Between the spring barrel and the centre of an eight-day clock runs one slow arbor. It takes the barrel's drive on a pinion and carries a wheel that passes it on. All positions are from the back plate's inner face.

1. The plates' inner faces are at 0 and 27 mm. Both are 1.5 mm brass with 2.0 mm holes and oil cups 0.5 mm deep outside.
2. The barrel has 84 teeth of module 0.5, 20 degrees, profile shift -0.3. They lie from 17.2 to 20.2 mm, on an axis 24 mm away. The arbor turns 7 times for each barrel turn.
3. The wheel has a 3.0 mm bore, is 1.5 mm thick and has its rear face at 21 mm. It must not slip.
4. The barrel gives 0.4 N m, and 1 N m if it is wound too hard: 48 N at the pinion.
5. End play is 0.15 mm at each plate.

20,000 a year; oiled every few years.

A ratio of 7 from 84 teeth needs 12 leaves, and at 24 mm their shift has to be +0.3. That is also just enough to keep a 12-leaf pinion from being undercut. The leaves run from 16.5 to 21 mm, past the barrel's teeth on both sides.

I make pinion and arbor in one piece of C45 steel, turned, hobbed, hardened and then ground on pivots and seat. The shaft behind the leaves is 3.5 mm, under their 5.05 mm root, so the hob runs out freely.

The wheel goes on from the front, over a 2.9 mm shaft, and presses onto a 3.03 mm seat until it meets the leaves' end face at 21 mm. That face sets its position and squares it. In a hard wind the press has to hold 48 N × 3 mm = 0.14 N m, which I would prove on samples.

The pivots are 1.95 mm. The front one takes the larger share of the barrel's push, 48 × 18.7/27 = 33 N in a hard wind, on 1 mm of plate beside the oil cup: about 17 MPa. They end 0.5 mm outside the plates.

The model, in CadQuery:

```python
"""Intermediate arbor."""

from math import acos, cos, degrees, pi, radians, sin, tan
import cadquery as cq

PLAY = 0.05
END_PLAY = 0.15
EDGE = 0.15
GROUND = 0.03
PLATE_T = 1.5
GAP = 27
PIVOT_OUT = PLATE_T + 0.5
INTER_PINION = (0.5, 12, 0.3)
PRESSURE_ANGLE = 20
BACKLASH = 0.04
HEAVY_WHEEL_T = 1.5


def polar(r, angle):
    return r * cos(radians(angle)), r * sin(radians(angle))


PIVOT = 2
INTER_BORE = 3
INTER_Z = 21


def tip_d(gear):
    """Pinions under ten leaves are topped, to keep a land on their tips; this one has twelve and is not."""
    module, teeth, shift = gear
    return module * (teeth + 2 * shift + (1.6 if teeth < 10 else 2))


def root_d(gear):
    module, teeth, shift = gear
    return module * (teeth + 2 * shift - 2.5)


def pivoted(d, steps):
    """An arbor's two pivots round the given steps."""
    return [(0, -PIVOT_OUT), (d - PLAY, END_PLAY), *steps, (d - PLAY, steps[-1][1] + END_PLAY + PIVOT_OUT)]


SHOULDER_Z = GAP - END_PLAY
INTER_ARBOR = pivoted(PIVOT, [(3.5, 16.5), (tip_d(INTER_PINION), INTER_Z), (INTER_BORE + GROUND, INTER_Z + HEAVY_WHEEL_T + 0.5), (2.9, SHOULDER_Z)])


def contour(rows):
    """The (radius, z) corners of a turned piece, with its two ends chamfered."""
    points = [(d / 2, z) for (_, z0), (d, z1) in zip(rows, rows[1:]) for z in (z0, z1)]
    (r0, z0), (r1, z1) = points[0], points[-1]
    return [(r0 - EDGE, z0), (r0, z0 + EDGE), *points[1:-1], (r1, z1 - EDGE), (r1 - EDGE, z1)]


def toothed(gear, z):
    """The outline of an involute gear at height z, each flank as one arc."""
    module, teeth, shift = gear
    alpha, root, tip = radians(PRESSURE_ANGLE), root_d(gear) / 2, tip_d(gear) / 2
    base = module * teeth / 2 * cos(alpha)
    half = (pi / 2 + 2 * shift * tan(alpha) - BACKLASH / module) / teeth + tan(alpha) - alpha
    rolls = [(r, acos(min(base / r, 1))) for r in (root, (root + tip) / 2, tip)]
    flank = [(r, degrees(half - tan(a) + a)) for r, a in rolls]
    outline = cq.Workplane("XY", origin=(0, 0, z))
    for k in range(teeth):
        rise, fall = ([polar(r, 360 * k / teeth + side * a) for r, a in flank] for side in (-1, 1))
        outline = outline.lineTo(*rise[0]) if k else outline.moveTo(*rise[0])
        outline = outline.threePointArc(rise[1], rise[2]).lineTo(*fall[2]).threePointArc(fall[1], fall[0])
    return outline.close()


rows = INTER_ARBOR
gear = INTER_PINION

core = [(root_d(gear) - 0.01 if d == tip_d(gear) else d, z) for d, z in rows]
piece = (
    cq.Workplane("XZ")
    .polyline([(0, rows[-1][1]), (0, rows[0][1]), *contour(core)])
    .close()
    .revolve(360, (0, 0, 0), (0, 1, 0))
)
for (_, z0), (d, z1) in zip(rows, rows[1:]):
    if d == tip_d(gear):
        piece = piece.union(toothed(gear, z0).extrude(z1 - z0))

result = piece
```
